A hot-filament vacuum gauge needs a body that bolts it to a CF40 port; depths below run back from the port face. The standard asks for 69.9 mm across, 12.7 mm thick, six 6.7 mm holes on 58.7 mm, and a gasket seat with a 48.3 mm wall, a knife tip on 41.9 mm at 0.65 mm depth, a 20° outer flank and a 1.2 mm deep floor inside the tip, and users check the gasket with helium once the faces touch. From the front it takes a furnace-brazed steel header, 37.4 mm across from 3.5 to 9.7 mm deep and 34.95 mm across from there to 10.7, reachable for joining only from behind; a plug guard of 38.1 mm outside and 36.3 mm inside enters the back up to 10.7 mm, and the 1,500 made each year must leak less than 1e-9 mbar l/s under 1 bar from behind, after repeated 450 °C bakes.

The knife edge must seal on copper after every bake, so I turn the flange from a forged 304L slug and cut the whole gasket seat in one chucking; no tool mark then crosses it. A 1.5 mm flat at the flank's root gives the tool room, outside the gasket's bite.

The middle stays open, so the header's brazing furnace never softens the knife edge. The 38.2 mm bore leaves 0.4 mm round the header, which vents the weld's root. The header's shoulder rests on a lip 1 mm thick with a 35 mm opening. Both lips end flush, and a laser fuses them right through from behind. Air pushes with 0.101 × π/4 × 38.2² = 116 N, and over π × 35 × 1 mm² that is about 1 MPa.

Behind the lip, a socket 2 mm deep centres the guard with 0.1 mm play. Two grooves, 1.5 mm wide and 0.7 deep, run between bolts from the gasket recess to the rim and let helium in. A shallow groove also circles the rim.

CAD program (build123d, mm):

```python
"""Flange."""

from math import radians, tan
from build123d import *

FLANGE_D, FLANGE_T, FLANGE_CHAMFER = 69.9, 12.7, 0.6
BOLTS, BOLT_CIRCLE, BOLT_HOLE, BOLT_CHAMFER = 6, 58.7, 6.7, 0.3
RECESS_D, KNIFE_D, KNIFE_Z, FLOOR_Z = 48.3, 41.9, -0.65, -1.2  # seat of the CF40 copper gasket
KNIFE_FLANK, KNIFE_BACK = 20, 0.3
ROOT_FLAT = 1.5  # room for the face bars, outside the gasket's bite
ROOT_Z = KNIFE_Z - ((RECESS_D - KNIFE_D) / 2 - ROOT_FLAT) * tan(radians(KNIFE_FLANK))
RIM_GROOVE_W, RIM_GROOVE_DEPTH = 1.0, 0.3
LEAK_W, LEAK_DEPTH = 1.5, 0.7
SOCKET_D = 38.2  # takes the header in front and the guard behind
GUARD_SOCKET = 2
WELD_D = 35
WELD_LIP = 1
WELD_Z = GUARD_SOCKET - FLANGE_T
DOWN = (Align.CENTER, Align.CENTER, Align.MAX)

rim, back = FLANGE_D / 2, -FLANGE_T
with BuildPart() as flange:
    with BuildSketch(Plane.XZ) as section:
        Polygon((rim, back), (rim, 0), (RECESS_D / 2, 0), (RECESS_D / 2, ROOT_Z), (RECESS_D / 2 - ROOT_FLAT, ROOT_Z),
                (KNIFE_D / 2, KNIFE_Z), (KNIFE_D / 2 - KNIFE_BACK, FLOOR_Z), (SOCKET_D / 2, FLOOR_Z),
                (SOCKET_D / 2, WELD_Z + WELD_LIP), (WELD_D / 2, WELD_Z + WELD_LIP),
                (WELD_D / 2, WELD_Z), (SOCKET_D / 2, WELD_Z), (SOCKET_D / 2, back), align=None)
        chamfer(section.vertices().group_by(Axis.X)[-1], FLANGE_CHAMFER)
        with Locations((rim, back / 2)):
            Rectangle(2 * RIM_GROOVE_DEPTH, RIM_GROOVE_W, mode=Mode.SUBTRACT)
    revolve(axis=Axis.Z)
    for face in (Plane.XY, Plane.XY.offset(back).reverse()):
        with Locations(face), PolarLocations(BOLT_CIRCLE / 2, BOLTS):
            CounterSinkHole(BOLT_HOLE / 2, BOLT_HOLE / 2 + BOLT_CHAMFER, counter_sink_angle=90)
    with PolarLocations(BOLT_CIRCLE / 2, 2, 90):  # helium leak-test grooves
        Box(rim - KNIFE_D / 2, LEAK_W, LEAK_DEPTH, align=DOWN, mode=Mode.SUBTRACT)

result = flange.part
```
